This upper housing of a round floor robot (100,000 a year) covers its works and lets a dust bin, 88 x 172 mm, lift out between x -41 and 47; the boxed 3 kg robot must survive an 800 mm fall. In mm from the robot's centre on the floor, x rearward, it meets the base's rim at z 25 round a lip of 171.3 radius, and six posts at z 58, at (-125, ±79), (22, ±160) and (118, ±105); at z 80 it carries a 2 mm face plate, a 244 x 108 round-ended lid (3.2 mm hinge pins at x 64, z 77.8; necks 28 wide at y ±70), a 7 x 10 x 12 latch at x -48.5, and a 62 x 21 rocker key at x -108 over a board at z 72.5. Behind x -17 it is the outer wall, within 175 radius, with a 140 x 38 exhaust grille centred at z 50; ahead, it stays within 168 radius under a bumper lip that slides at z 76, and fingers must reach in from the front, before the bumper goes on, to the socket for the bumper's lead, 32 mm wide at x -139, z 64.

A large shell with many seats, at this volume, suits injection moulding. ABS takes knocks and screws well. The main wall is 2.5 mm. Ahead of x -17 the shell steps in to 167.4 mm radius, with its step at z 76 for the bumper's lip.

The lid lies at z 80, over a recess 2.5 mm deep with a 2.2 mm floor. The hatch in it is 91 x 174 mm, which clears the bin all round, and a skirt runs along its front and sides. Slots let the lid's necks swing, and grooves open to the top take their pins, so the lid drops in before the face plate covers them.

Behind the hatch the deck has ribs 1.6 mm thick and 5.5 mm deep. Six bosses reach down to the posts and are cored for 2.9 mm screws from below, which leaves the top clean. The grille's opening faces rearward, across the mould's pull, so a slide forms it.

The part in build123d (millimetres):

```python
"""Top shell."""

import math
from functools import cache
from build123d import *

SIDES = (-1, 1)  # left, right
FAR = 400
WALL, THIN, RIB = 2.5, 2.0, 1.6  # large shells, small housings, ribs
DRAFT, SHUT_OFF = 0.6, 3.5  # lean of walls; lean of edges along which the halves of a mould shut on each other
COVE = 1
ROOT = 0.6
VESTIGE = 0.5  # room for what a gate leaves
PLAY = 0.2


def both(*points):
    """Each point on the left side, then on the right."""
    return [(x, side * y) for side in SIDES for x, y in points]


def shut_off(height):
    """How far a shut-off leans over that height."""
    return height * math.tan(math.radians(SHUT_OFF))


BOSS = 6.2
PILOT = 2.35
HEIGHT, DECK = 82, 80
SHELL_R, SHELL_TOP_R, SHELL_FOOT, SHELL_EDGE = 174, 173.4, 25, 78.4
SHELL_END = -16.6  # where the white wall stops behind the bumper
FACE_R, FACE_FRONT_R = 162.5, 156
BROW_R, BROW, BROW_FOOT, BROW_NOTCH = 167.4, 76, 66, 44  # step of the shell under the bumper's lip
LID_L = 244
LID_W = 108
LID_SEAT = DECK - WALL  # floor of the recess under the lid
HINGE_X = 64
HINGE_Z = 77.8
HINGE_Y = 70
HINGE_PIN = 3.2
HINGE_PIN_L = 4.5
NECK_R = 12.5
NECK_W = 28
NECK_T = 3.8
TAIL_L = 28
LATCH_X, LATCH_FOOT, LATCH_SIZE = -48.5, 64, (7, 10, 12)
KEY_X = -108
KEY_L = 68
KEY_W = 27
KEY_BEZEL = 2.5
KEY_BOARD_Z = 70.9
KEY_SCREW_Y = 35
KEY_PIVOT = 1.8
KEY_PIVOT_Z = 79.1
GRILLE_W, GRILLE_H, GRILLE_Z = 140, 38, 50
DECK_RIB_X, DECK_RIB_Y, DECK_RIB_FOOT = (84, 106, 134), range(-90, 91, 20), 72
SHELL_SCREWS, POST_TOP = both((-125, 79), (22, 160), (118, 105)), 58
BOARD_T = 1.6
HATCH_X, HATCH_Y = (-42, 49), 87
ALONG_Y = Plane((0, 0, 0), (1, 0, 0), (0, -1, 0))  # sketches in x and z; its heights are -y
ALONG_X = Plane.YZ  # sketches in y and z; its heights are x


def rect(x0, x1, y0, y1, r=0):
    with BuildSketch() as s:
        with Locations(((x0 + x1) / 2, (y0 + y1) / 2)):
            RectangleRounded(abs(x1 - x0), abs(y1 - y0), r) if r else Rectangle(abs(x1 - x0), abs(y1 - y0))
    return s.sketch


def rects(points, w, h, r=0):
    with BuildSketch() as s:
        with Locations(*points):
            RectangleRounded(w, h, r) if r else Rectangle(w, h)
    return s.sketch


def discs(points, d):
    with BuildSketch() as s:
        with Locations(*points):
            Circle(d / 2)
    return s.sketch


def disc(d, at=(0, 0)):
    return discs([at], d)


def oval(length, width, at=(0, 0), turn=90):
    with BuildSketch() as s:
        with Locations(at):
            SlotOverall(length, width, rotation=turn)
    return s.sketch


def outline(*points):
    with BuildSketch() as s:
        Polygon(*points, align=None)
    return s.sketch


def rounded(sketch, r, *corners):
    """The sketch with the corners nearest to those points rounded."""
    with BuildSketch() as s:
        add(sketch)
        fillet([s.vertices().sort_by_distance((*c, 0))[0] for c in corners], r)
    return s.sketch


def paired(sketch):
    """A sketch of the right side together with its mirror image."""
    return sketch + sketch.mirror(Plane.XZ)


def prism(sketch, z0, z1, taper=DRAFT, on=Plane.XY):
    """The sketch extruded from height z0 to z1 of a plane, narrowing by the taper on its way."""
    solids = []
    for face in sketch.faces():
        solid = extrude(face.moved(Pos(0, 0, z0)), z1 - z0, dir=(0, 0, 1), mode=Mode.PRIVATE).solid()
        if taper:
            flanks = [f for f in solid.faces() if abs(f.normal_at().Z) < 0.5]
            solid = solid.draft(flanks, Plane.XY.offset(z0), taper if z1 > z0 else -taper)
        solids.append(solid.moved(on.location))
    return Part(solids)


def pad(sketch, z0, z1, taper=DRAFT, on=Plane.XY):
    add(prism(sketch, z0, z1, taper, on))


def pocket(sketch, z0, z1, taper=DRAFT, on=Plane.XY):
    add(prism(sketch, z0, z1, taper, on), mode=Mode.SUBTRACT)


def pierce(sketch, z0, z1, on=Plane.XY):
    pocket(sketch, z0, z1, 0, on)


def lying_at(edges, *heights):
    """Those of the edges that lie level at these heights."""
    return edges.filter_by(lambda edge: any(all(abs((edge @ t).Z - z) < 0.01 for t in (0, 0.5, 1)) for z in heights))


def cove(builder, r=COVE):
    """Rounds the corners in which the last feature meets the part."""
    fillet(builder.edges(Select.NEW), r)


def hollow(sketch, z0, z1, r=COVE, taper=DRAFT):
    """A pocket with a rounded corner all round its floor at z1."""
    with BuildPart(mode=Mode.PRIVATE) as room:
        pad(sketch, z0, z1, taper)
        fillet(lying_at(room.edges(), z1), r)
    add(room.part, mode=Mode.SUBTRACT)


def pilots(points, d, z0, z1, on=Plane.XY):
    """Cored holes for thread-forming screws, which enter at z0."""
    pocket(discs(points, d + 0.05), z0, z1, 0.5, on)


def turned(*points, corners=(), arc=360):
    """A profile of (radius, height) revolved about Z; corners: (number of the point, radius)."""
    profile = outline(*points)
    for k, r in corners:
        profile = rounded(profile, r, points[k])
    return revolve(profile.moved(Plane.XZ.location), Axis.Z, arc, mode=Mode.PRIVATE)


def behind(x, z0, z1, lean=DRAFT):
    """All that lies behind x, with a face that leans back as it rises from z0."""
    return prism(rect(x, FAR, -FAR, FAR), z0, z1, lean)


FACE_GATE = (LID_W / 2 + 7, 0)
GATE_RELIEF = 8


def shell_front_room(coves=(4, 6)):
    """The inside of the shell's front half, where it steps down under the bumper's lip."""
    inner, under, foot = FACE_FRONT_R - WALL, DECK - WALL, BROW_R + 0.3
    return turned((0, 0), (foot + shut_off(BROW_FOOT), 0), (foot, BROW_FOOT), (BROW_R - THIN, BROW_FOOT), (BROW_R - THIN - 0.2, BROW - WALL), (inner - 0.2, BROW - WALL), (inner - 0.4, under), (0, under),
                  corners=[(k, COVE) for k in coves])


def brow_notch():
    """Lets fingers reach the bumper's socket"""
    return prism(rect(-FAR, -FACE_FRONT_R, -BROW_NOTCH / 2, BROW_NOTCH / 2), BROW_FOOT - 1, BROW - WALL, SHUT_OFF)


def grille_window(grow):
    return rects([(0, GRILLE_Z)], GRILLE_W + 2 * grow, GRILLE_H + 2 * grow, 3 + grow)


def key_plan(inset):
    return oval(KEY_L - 2 * (KEY_BEZEL + inset), KEY_W - 2 * (KEY_BEZEL + inset))


def key_pivot(play):
    return disc(KEY_PIVOT + play, (0, KEY_PIVOT_Z)) + rect(-(KEY_PIVOT + play) / 2, (KEY_PIVOT + play) / 2, KEY_PIVOT_Z, DECK + play)


@cache
def make_top_shell():
    under, seat_under = DECK - WALL, LID_SEAT - 2.2
    key_screws = both((KEY_X, KEY_SCREW_Y))
    with BuildPart() as p:
        rear = turned((0, SHELL_FOOT), (SHELL_R, SHELL_FOOT), (SHELL_TOP_R, SHELL_EDGE), (FACE_R + 0.6, DECK), (0, DECK), corners=[(2, 1.8)])
        add(rear & behind(SHELL_END, SHELL_FOOT - 1, HEIGHT))
        add(turned((0, BROW_FOOT), (BROW_R, BROW_FOOT), (BROW_R - 0.2, BROW), (FACE_FRONT_R - 0.2, BROW), (FACE_FRONT_R - 0.4, DECK), (0, DECK), corners=[(2, 1.5), (3, COVE)]))
        room = turned((0, SHELL_FOOT - 1), (SHELL_R - WALL, SHELL_FOOT - 1), (SHELL_TOP_R - WALL, SHELL_EDGE - 2.1), (FACE_R + 0.4, under), (0, under), corners=[(2, COVE)])
        add(room & behind(SHELL_END + WALL, SHELL_FOOT - 2, HEIGHT), mode=Mode.SUBTRACT)
        add(shell_front_room(), mode=Mode.SUBTRACT)
        pierce(grille_window(0.3), 150, SHELL_R + 1, ALONG_X)
        add(brow_notch(), mode=Mode.SUBTRACT)
        # Recess for the lid, and the bin's hatch with its skirt
        pad(oval(LID_L + 6.4, LID_W + 6.4), under + 0.5, seat_under, 0)
        cove(p)
        pad(rects(both((HINGE_X, HINGE_Y)), 10, NECK_W + 2 * (HINGE_PIN_L + WALL), 1), under + 0.5, HINGE_Z - 3.8)
        pad(rect(HATCH_X[0] - THIN, HATCH_X[1] - 6, -HATCH_Y - THIN, HATCH_Y + THIN, 3), seat_under + 0.5, BROW_FOOT)
        cove(p)
        pad(rects([(LATCH_X, 0)], LATCH_SIZE[0] + 4, LATCH_SIZE[1] + 4, 1), seat_under + 0.5, LATCH_FOOT - THIN)
        hollow(oval(LID_L + 1.6, LID_W + 1.6), DECK + 1, LID_SEAT, taper=0)
        pocket(rect(*HATCH_X, -HATCH_Y, HATCH_Y, 4), BROW_FOOT - 5, DECK)
        pocket(rects([(LATCH_X, 0)], LATCH_SIZE[0] + 0.4, LATCH_SIZE[1] + 0.4), LID_SEAT, LATCH_FOOT)
        # Ribs under the deck
        reach = lambda at: math.sqrt((FACE_R - 3) ** 2 - (abs(at) + RIB / 2) ** 2)
        ribs = [rects([(x, 0)], RIB, 2 * reach(x)) for x in DECK_RIB_X] + [rect(DECK_RIB_X[0], reach(y), y - RIB / 2, y + RIB / 2) for y in DECK_RIB_Y]
        pad(Sketch() + ribs, under + 0.3, DECK_RIB_FOOT)
        cove(p, ROOT)
        # Slots and pin seats for the lid's goosenecks
        pocket(paired(rect(HINGE_X - NECK_R - NECK_T - 0.7, HINGE_X + TAIL_L + NECK_T / 2 + 0.7, HINGE_Y - NECK_W / 2 - 0.35, HINGE_Y + NECK_W / 2 + 0.35)), BROW_FOOT + 4, DECK + 1)
        groove = disc(HINGE_PIN + PLAY, (HINGE_X, HINGE_Z)) + rects([(HINGE_X, HINGE_Z + 2)], HINGE_PIN + PLAY, 4)
        for side in SIDES:
            pierce(groove, side * (HINGE_Y - NECK_W / 2 - HINGE_PIN_L - 0.5), side * (HINGE_Y + NECK_W / 2 + HINGE_PIN_L + 0.5), ALONG_Y)
        # Opening and bearings for the key, and screw bosses
        pad(rects([(KEY_X, 0)], KEY_W + 2, 5), under + 0.3, under - 0.7, 0)
        pierce(key_plan(0).moved(Pos(KEY_X, 0)), under - 1, DECK + 1)
        pierce(key_pivot(PLAY), KEY_X - KEY_W / 2 + 0.3, KEY_X + KEY_W / 2 - 0.3, ALONG_X)
        pad(discs(SHELL_SCREWS, BOSS + 0.4), under + 0.3, POST_TOP)
        pad(discs(key_screws, BOSS), under + 0.3, KEY_BOARD_Z + BOARD_T)
        pierce(disc(GATE_RELIEF, FACE_GATE), DECK - VESTIGE, DECK)
        pilots(SHELL_SCREWS, PILOT, POST_TOP, under)
        pilots(key_screws, PILOT, KEY_BOARD_Z + BOARD_T, DECK - 0.6)
    return p.part


result = make_top_shell()
```
